- Joins a small camera to the output shaft of its tilt servo on a drone's nose.
- Datum: camera centre, which lies on the tilt axis; x along the axis towards the servo, y towards the lens.
- Camera: 22 × 24 × 22 mm (x, y, z), 18 g. Two M2 threads, 4 mm deep, in its rear face at x = ±6, z = 0.
- Servo shaft: 5 mm diameter with two flats 3.6 mm apart, which face up and down when the camera is level. It starts at x = 15.5 and has an M2 thread, 6 mm deep, in its end. The servo's case and the bracket's arm that holds it start at x = 20.
- Room to swing: the bracket's plate stands behind the camera at y = −27, and the hub's underside lies above it at z = 23.5.
- M2 × 6 screws throughout, heads 1.6 mm high.
- Motion: 20° up to 90° down at 60°/s, with 0.2 N·m rated and 0.3 N·m peak torque.
- Works outdoors in spray; 50 needed a year.

An L-shaped bracket is enough here: one leg behind the camera, the other beside it on the shaft. It is sintered in PA12, which forms the shaft's flatted socket without a broach.

The rear leg is 3 mm thick, so an M2 × 6 screw reaches 3 mm into the camera's 4 mm threads. The side leg lies between x = 14 and 19. That leaves 1 mm to the servo's case, and 1.4 mm between the shaft screw's head and the camera.

A 16 mm round boss surrounds the shaft. Its socket is 3.5 mm deep with 0.1 mm clearance all round, and 1.5 mm of material stays under the screw head. At 0.2 N·m the flats press on the nylon with about 28 MPa at their edges. If the camera jams, the servo's peak of 0.3 N·m raises this to about 43 MPa, close to sintered PA12's tensile strength of about 48 MPa. Moving an 18 g camera needs far less than that torque.

CAD program (FreeCAD, mm):

```python
"""Camera cradle."""

import FreeCAD as App
import Part
from FreeCAD import Vector

CLEAR = {2: 2.4, 3: 3.4, 4: 4.5, 5: 5.5, 6: 6.6, 8: 9}
CAMERA_SIZE, CRADLE_T, CRADLE_X = (22, 24, 22), 3, 14
X, Y = Vector(1, 0, 0), Vector(0, 1, 0)


def block(x0, x1, y0, y1, z0, z1):
    return Part.makeBox(x1 - x0, y1 - y0, z1 - z0, Vector(x0, y0, z0))


def pegs(starts, along, d, length):
    return [Part.makeCylinder(d / 2, length, Vector(*start), along) for start in starts]


SPLINE_D = 5
SPLINE_FLAT = 1.8
CAMERA_SCREWS = [(-6, 0), (6, 0)]


def flatted_shaft(length, play=0):
    x = CRADLE_X + 1.5
    flat = SPLINE_FLAT + play
    shaft = Part.makeCylinder(SPLINE_D / 2 + play, length, Vector(x, 0, 0), X)
    return shaft.common(block(x, x + length, -SPLINE_D, SPLINE_D, -flat, flat))


w, length = CAMERA_SIZE[:2]
cradle = block(-w / 2, CRADLE_X + 5, -length / 2 - CRADLE_T, -length / 2, -8, 8)
cradle = cradle.fuse(block(CRADLE_X, CRADLE_X + 5, -length / 2, 0, -8, 8))
cradle = cradle.fuse(pegs([(CRADLE_X, 0, 0)], X, 16, 5)).removeSplitter()
cradle = cradle.cut(pegs([(CRADLE_X, 0, 0)], X, CLEAR[2], 5))
cradle = cradle.cut(flatted_shaft(5, 0.1))
cradle = cradle.cut(pegs([(x, -length / 2, z) for x, z in CAMERA_SCREWS], -Y, CLEAR[2], CRADLE_T))

result = cradle.removeSplitter()
Part.show(result)
```
